Conductive dust must be kept out of the front bearing of a foil slitter's idler roller, an aluminium tube 40 in diameter. From the tube's end face a bore of 36.98 runs 3 mm in to the bearing, a 6904 (20 x 37 x 9), whose outer ring turns with the roller and must be kept from working out; a still axle of 20 comes out through the middle, with a circlip 27 across and 1.2 thick against the bearing. The foil's edge can wander up to 2 mm beyond the tube's end and must still be carried there, and the yearly need is 40 covers.

Since the foil can run past the tube's end, the cap's flange continues the roller: 40 in diameter and 2 thick. Behind it a spigot of 37.06, 3 long, is pressed into the 36.98 bore. It ends at the bearing and bears on the outer ring only, which it holds in place.

The cap turns and the axle doesn't, so the seal is a gap: a bore of 20.6, 3 long, leaves 0.3 round the axle. Nothing rubs, so the foil has no seal drag to overcome. Inside, a recess of 33.5, 2 deep, clears the circlip by 0.8 in depth and about 3 all round.

It is turned from 6061 aluminium and anodised black. Being of the same metal as the roller, it keeps its press fit when the temperature changes. The edges are chamfered by 0.3, small enough to leave the foil its support.

CAD program (CadQuery, mm):

```python
"""Idler cap. z = 0 is the flange's outer face; the tube's end face lies at z = 2 and the bearing at z = 5."""

import cadquery as cq

BEARING = {6002: (15, 32, 9), 6904: (20, 37, 9), 6805: (25, 37, 7), 6706: (30, 37, 4), 6005: (25, 47, 12), 7005: (25, 47, 12), 6007: (35, 62, 14)}  # ISO 15
SLIP = 0.02
TIGHT = 0.04
CAP_LAND = 1.75
ROLLER_D = 40
CAP_FLANGE, CAP_SPIGOT = 2, 3  # of the rollers' dust caps
BEARING_INSET = CAP_FLANGE + CAP_SPIGOT

bearing = 6904
diameter = ROLLER_D
edge = 0.3

bore, seat, _ = BEARING[bearing]
cap = (
    cq.Workplane("XY")
    .circle(diameter / 2)
    .extrude(CAP_FLANGE)
    .faces(">Z")
    .workplane()
    .circle((seat - SLIP + 2 * TIGHT) / 2)
    .extrude(CAP_SPIGOT)
    .faces(">Z")
    .workplane()
    .cboreHole(bore + 0.6, seat - 2 * CAP_LAND, BEARING_INSET - (CAP_FLANGE + 1))
)

# outer corners: both ends of the bore, both rims of the flange, the spigot's end
cap = cap.edges(cq.selectors.RadiusNthSelector(0)).chamfer(edge)
cap = cap.edges(cq.selectors.RadiusNthSelector(-1)).chamfer(edge)
cap = cap.faces(">Z").edges().chamfer(edge)

result = cap
```
